- Joins a small robot's lift arm to the plate that carries its gripper.
- Datum: the lift axis; y toward the fingertips, z up, square to the gripper plate.
- Arm side: an upright round flange, radius 12 mm about z = 6, with its front face at y = 41.5. Three M3 holes at x = ±6.5, z = 7.5 and at x = 0, z = 13.5.
- Gripper side: a flat plate whose underside is at z = -1.5 and whose rear edge is at y = 47. Two M3 holes at x = ±4.5, y = 52.5.
- A servo hangs below the plate from y = 57 on; its case begins at z = -8.
- Load: a hand pushes up or down with 20 N at y = 161.
- 1,000 a year.

The two faces to be joined are at right angles, so one bend in a laser-cut blank does it. I take 2.5 mm 5052-H32.

A 20 N push gives 20 × 118 = 2,360 N mm at the upright flange. Its weakest section runs through the two lower holes, where about 17.4 mm of width is left: 2,360 / (17.4 × 2.5² / 6) = 130 MPa. The sheet yields at about 160. In 2 mm sheet the same push would give 203 MPa and bend it.

The flange repeats the arm's 12 mm radius. The foot lies under the plate, 24 mm wide, and ends at y = 59.5, 4 mm above the servo's case. Its inside bend radius of 2.5 mm runs out at y = 46.5, just before the plate's edge, so the plate lies flat.

The part in OpenSCAD (millimetres):

```openscad
// Wrist bracket.

$fn = 96;

M3_HOLE = 3.2;
ARM_SHEET = 2.5;
PLATE = 3;
CORNER = 2;
WRIST_Y = 41.5;
WRIST_Z = 6;
WRIST_R = 12;
WRIST_HOLES = [[-6.5, 7.5], [6.5, 7.5], [0, 13.5]];
WRIST_FOOT = 59.5;
PALM_BOLTS = [[-4.5, 52.5], [4.5, 52.5]];

eps = 0.1;

function arc(centre, r, from, to, steps = 24) =
    [for (i = [0:steps])
        let (a = from + (to - from) * i / steps)
        centre + r * [cos(a), sin(a)]];

// The edge of a bent sheet, with its outside corner at the given point; the inside radius is one thickness.
module bent_section(corner, back, top, thickness) {
    centre = corner + 2 * thickness * [1, 1];
    polygon(concat(
        [[back, corner[1]]],
        arc(centre, 2 * thickness, 270, 180),
        [[corner[0], top], [corner[0] + thickness, top]],
        arc(centre, thickness, 180, 270),
        [[back, corner[1] + thickness]]
    ));
}

module flange_outline(foot_z) {
    difference() {
        union() {
            translate([0, WRIST_Z])
                circle(WRIST_R);
            translate([-WRIST_R, foot_z - eps])
                square([2 * WRIST_R, WRIST_Z - foot_z + eps]);
        }
        for (p = WRIST_HOLES)
            translate(p)
                circle(d = M3_HOLE);
    }
}

// A round flange bent up from a foot that runs past back_y.
module wrist_flange(foot_z, back_y) {
    top = WRIST_Z + WRIST_R;
    intersection() {
        rotate([90, 0, 90])
            linear_extrude(2 * (WRIST_R + eps), center = true)
                bent_section([WRIST_Y, foot_z], back_y + eps, top + eps, ARM_SHEET);
        translate([0, back_y + 2 * eps, 0])
            rotate([90, 0, 0])
                linear_extrude(back_y)
                    flange_outline(foot_z);
    }
}

// The bracket seen from above, with rounded corners at the end of the foot.
module foot_outline() {
    difference() {
        hull() {
            translate([-WRIST_R, WRIST_Y - eps])
                square([2 * WRIST_R, ARM_SHEET]);
            for (x = [-1, 1])
                translate([x * (WRIST_R - CORNER), WRIST_FOOT - CORNER])
                    circle(CORNER);
        }
        for (p = PALM_BOLTS)
            translate(p)
                circle(d = M3_HOLE);
    }
}

// Joins the arm's round flange to the underside of the gripper plate.
module wrist_bracket() {
    foot_z = -PLATE / 2 - ARM_SHEET;
    intersection() {
        wrist_flange(foot_z, WRIST_FOOT);
        translate([0, 0, foot_z - eps])
            linear_extrude(WRIST_Z + WRIST_R - foot_z + 2 * eps)
                foot_outline();
    }
}

wrist_bracket();
```
